Round the foot of a hospital robot's upright stands a low wall that hides the air inlets and keeps splashes off them. The datum is the deck's flat top and the robot's middle.

- The upright is 370 × 390 mm with 100 mm corners. Its inlet slots lie 36 to 106 mm above the deck, on all sides, with about 19,700 mm² in all.
- The upright, on a foot 150 × 456 mm, is lowered in with the wall in place.
- A plate, 448 × 488 mm, ends 7 mm above the deck; spills must run off its edge and out.
- A steel face on each long side has M4 threads 18 mm above the deck, 110 mm either side of the middle. There it stands 226.4 mm out and leans in 3°.
- At most 500 × 540 mm and 150 mm high. Front and rear stay free of screws.
- 60 a year; wiped with disinfectant.

A thin ring of this size at 60 a year suits vacuum forming, with one simple tool. I form it in ABS as a closed cap and rout out the top.

The walls lean 3°, which lets the part off its raised tool and matches the steel faces. The ring is 446 × 486 mm at the top and about 459 × 499 at the foot, with a 2.5 mm wall. Routing leaves a 7 mm rim with a 6 mm rounded edge, which stiffens the open top.

The opening is 432 × 472 mm. That leaves 8 mm beyond each end of the foot and about 63,000 mm² for air, three times the slots. The top is 130 mm above the deck, 24 mm over the slots.

The foot stops 3 mm above the deck and stands 3 mm outside the plate, so spills run out, except behind the steel faces. Four 4.8 mm holes, all in the long sides, take the screws with some play.

The part in FreeCAD (millimetres):

```python
"""Collar. The part's z = 0 is its foot, 3 mm above the deck's top.

COLLAR_Z0, COLLAR_Z1 and COLLAR_SCREW_Z are heights above the floor, where the deck's top lies at 402.
"""

import FreeCAD as App
import Part
from FreeCAD import Vector
import math

DRAFT = 3  # the least that comes off a raised tool
COLLAR_W, COLLAR_L, COLLAR_R, COLLAR_Z0, COLLAR_Z1 = 446, 486, 80, 405, 532  # spills run out through the slit at its foot
COLLAR_T, COLLAR_EDGE, COLLAR_RIM = 2.5, 6, 7
COLLAR_SCREW_Y, COLLAR_SCREW_Z = 110, 420
WIDE = {3: 4, 4: 4.8, 5: 6}  # for covers, which are set to their seams


def on(frames, places):
    """Each place in each frame."""
    return [f * p for f in frames for p in places]


def on_wall(turn, half, top, lean, u, z):
    """A place on a wall, z axis outward. Turn 0 is the front, 90 the left side; the wall lies half from the middle at the height top."""
    side = App.Placement(Vector(0, 0, 0), App.Rotation(Vector(0, 0, 1), turn))
    y = -half - (top - z) * math.tan(math.radians(lean))
    return side * App.Placement(Vector(u, y, z), App.Rotation(Vector(1, 0, 0), 90 - lean))


def on_collar(turn, u, z):
    return on_wall(turn, (COLLAR_W if turn % 180 else COLLAR_L) / 2, COLLAR_Z1, DRAFT, u, z)


def holes(d, places, depth=8):
    drill = Part.makeCylinder(d / 2, depth, Vector(0, 0, -depth))
    return [drill.transformed(p.toMatrix()) for p in places]


def rounded(w, l, r, z=0):
    x, y = w / 2 - r, l / 2 - r
    corners = [(x, y, 0), (-x, y, 90), (-x, -y, 180), (x, -y, 270)]
    arcs = [Part.makeCircle(r, Vector(cx, cy, z), Vector(0, 0, 1), a, a + 90) for cx, cy, a in corners]
    edges = []
    for arc, following in zip(arcs, arcs[1:] + arcs[:1]):
        start = arc.valueAt(arc.LastParameter)
        end = following.valueAt(following.FirstParameter)
        edges += [arc, Part.makeLine(start, end)]
    return Part.Wire(edges)


COLLAR_SCREWS = [on_collar(turn, u, COLLAR_SCREW_Z) for turn in (90, 270) for u in (COLLAR_SCREW_Y, -COLLAR_SCREW_Y)]
FLARE = math.tan(math.radians(DRAFT))


def tier(w, l, r, high, edge, wall=0, below=0):
    """A drafted, rounded block, w by l at its top; with a wall, the room inside it."""
    side = wall / math.cos(math.radians(DRAFT))
    outlines = []
    for z in (-below, high - wall):
        grow = (high - z) * FLARE - side
        outlines.append(rounded(w + 2 * grow, l + 2 * grow, r + grow, z))
    block = Part.makeLoft(outlines, True, True)
    top = [e for e in block.Edges if e.CenterOfMass.z > high - wall - 0.01]
    return block.makeFillet(edge - wall, top)


COLLAR = (COLLAR_W, COLLAR_L, COLLAR_R, COLLAR_Z1 - COLLAR_Z0, COLLAR_EDGE)
COLLAR_OPENING = (COLLAR_W - 2 * COLLAR_RIM, COLLAR_L - 2 * COLLAR_RIM, COLLAR_R - COLLAR_RIM)

collar = tier(*COLLAR)
collar = collar.cut(tier(*COLLAR, COLLAR_T, 1))
collar = collar.cut(Part.Face(rounded(*COLLAR_OPENING)).extrude(Vector(0, 0, COLLAR_Z1)))
foot = App.Placement(Vector(0, 0, -COLLAR_Z0), App.Rotation())
collar = collar.cut(holes(WIDE[4], on([foot], COLLAR_SCREWS)))

result = collar
Part.show(result)
```
